A crane trolley runs inside a hollow rail with a slot in its floor. This part joins the wheels above the slot to the hanger below. Heights count from the rail's underside, lengths from the trolley's middle.

- Slot 22 wide, rail floor 5 thick.
- Two axles of 20.04, held fast, at ±240, 40 up. Wheels begin 7 from the centre plane.
- Two hanger pins of 19.8 at ±125, 27 down, between cheeks 12.4 apart.
- Two guide rollers, 19 across and 12 high, lie in the slot at ±175, centred 2.5 up, each on an upright 6 x 40 dowel.
- A welded bumper, 60 x 50 x 8, at one end, 315 out and centred 55 up.
- On some trolleys a current collector on two M5 screws at ±25, 15 up.
- Free height from 52 below to 70 above.
- Load 8 kN, shared by the hanger pins.
- 200 a year.

The part has to pass a slot and fit between two cheeks, so it is one flat plate on edge. I take 12 mm S355: 0.4 of play between the cheeks and 5 each side in the slot. It is laser-cut, then the axle and pin holes are reamed, with a small lead on one side for pressing in the axles.

The guide rollers sit in windows 26 x 12.6. Their dowels go in from the top edge. That edge dips to 26 between the wheels, so the holes are 42 deep; from the full height of 62 they would be 78.

Each pin brings 4 kN, 115 from its axle: 0.46 kN m. At the pin hole, with lobes reaching down to 49, about 7.8 cm³ is left, so the stress is about 60 MPa. At the guide windows the dowel hole leaves only 3.6 cm³, but there the lever is 65: about 70 MPa. Zinc plating follows once the bumper is welded on.

CAD program (FreeCAD, mm):

```python
"""Trolley plate."""

import math

import FreeCAD as App
import Part
from FreeCAD import Vector

Y = Vector(0, 1, 0)
Z = Vector(0, 0, 1)
HANDS = (-1, 1)  # the trolley's two ends
EDGE_BREAK = 0.3  # chamfer on the cut edges of large plates and long sections
RAIL_T = 5
TROLLEY_L = 630
TROLLEY_T = 12
TROLLEY_LOW, TROLLEY_WAIST, TROLLEY_TOP = -42, 26, 62
WHEEL_X = 240
WHEEL_D = 70
WHEEL_Z = RAIL_T + WHEEL_D / 2
AXLE_D, AXLE_LEAD = 20, 0.5
GUIDE_X, GUIDE_D, GUIDE_H, GUIDE_PIN = 175, 19, 12, 40
PIN_X = 125
PIN_Z = -27
PIN_D = 20
COLLECTOR_SCREWS = [(-25, 15), (25, 15)]


def outline(points, z):
    """A polygon; a third number rounds that corner."""
    arcs = []
    for i, (x, y, r) in enumerate(points):
        corner = Vector(x, y, z)
        back = (Vector(*points[i - 1][:2], z) - corner).normalize()
        ahead = (Vector(*points[(i + 1) % len(points)][:2], z) - corner).normalize()
        half_angle = back.getAngle(ahead) / 2
        reach = r / math.tan(half_angle)
        middle = corner + (back + ahead).normalize() * (r / math.sin(half_angle) - r)
        arcs.append((corner + back * reach, middle, corner + ahead * reach))
    edges = []
    for i, arc in enumerate(arcs):
        edges.append(Part.Arc(*arc).toShape())
        edges.append(Part.LineSegment(arc[2], arcs[(i + 1) % len(arcs)][0]).toShape())
    return Part.Face(Part.Wire(edges))


def holes(part, d, points, t):
    for x, y in points:
        part = part.cut(Part.makeCylinder(d / 2, t + 2, Vector(x, y, -t / 2 - 1)))
    return part


def blind(part, d, points, way, depth):
    """Holes that end in a drill's point."""
    for point in points:
        drill = Part.makeCylinder(d / 2, depth, point, way)
        tip = Part.makeCone(d / 2, 0, 0.3 * d, point + way * depth, way)
        part = part.cut(drill.fuse(tip))
    return part


def break_edges(part, t, size):
    """Chamfers a sheet's cut edges along both skins, all but its round holes; size 0 leaves it as the laser cuts it."""
    if not size:
        return part
    rims = [e for e in part.Edges if len(e.Vertexes) == 2 and e.BoundBox.ZLength < t / 2]
    return part.makeChamfer(size, rims)


edge = EDGE_BREAK

lobe, notch = PIN_Z - 22, TROLLEY_LOW + 12
half = [(PIN_X - 50, TROLLEY_LOW, 10), (PIN_X - 30, lobe, 10), (PIN_X + 30, lobe, 10), (WHEEL_X - 60, notch, 10), (WHEEL_X - 12, notch, 10),
    (WHEEL_X + 2, TROLLEY_LOW, 10)]
half += [(TROLLEY_L / 2, TROLLEY_LOW, 6), (TROLLEY_L / 2, TROLLEY_TOP, 6), (WHEEL_X - 25, TROLLEY_TOP, 10), (WHEEL_X - 40, TROLLEY_WAIST, 10)]

p = outline(half + [(-x, y, r) for x, y, r in half[::-1]], -TROLLEY_T / 2).extrude(Z * TROLLEY_T)
p = holes(p, PIN_D, [(hand * PIN_X, PIN_Z) for hand in HANDS], TROLLEY_T)
p = holes(p, AXLE_D, [(hand * WHEEL_X, WHEEL_Z) for hand in HANDS], TROLLEY_T)
p = holes(p, 5, COLLECTOR_SCREWS, TROLLEY_T)
for hand in HANDS:
    x, y = hand * GUIDE_X, RAIL_T / 2
    w, h = (GUIDE_D + 7) / 2, (GUIDE_H + 0.6) / 2
    window = outline([(x - w, y - h, 2), (x + w, y - h, 2), (x + w, y + h, 2), (x - w, y + h, 2)], -TROLLEY_T / 2 - 1)
    p = p.cut(window.extrude(Z * (TROLLEY_T + 2)))
p = break_edges(p, TROLLEY_T, edge)
for x, y in [(hand * WHEEL_X, WHEEL_Z) for hand in HANDS] + [(hand * PIN_X, PIN_Z) for hand in HANDS]:
    p = p.cut(Part.makeCone(AXLE_D / 2 - AXLE_LEAD, AXLE_D / 2 + AXLE_LEAD, 2 * AXLE_LEAD, Vector(x, y, TROLLEY_T / 2 - 2 * AXLE_LEAD)))
p = blind(p, 6, [Vector(hand * GUIDE_X, TROLLEY_WAIST, 0) for hand in HANDS], -Y, GUIDE_PIN + 2)

result = p
Part.show(result)
```
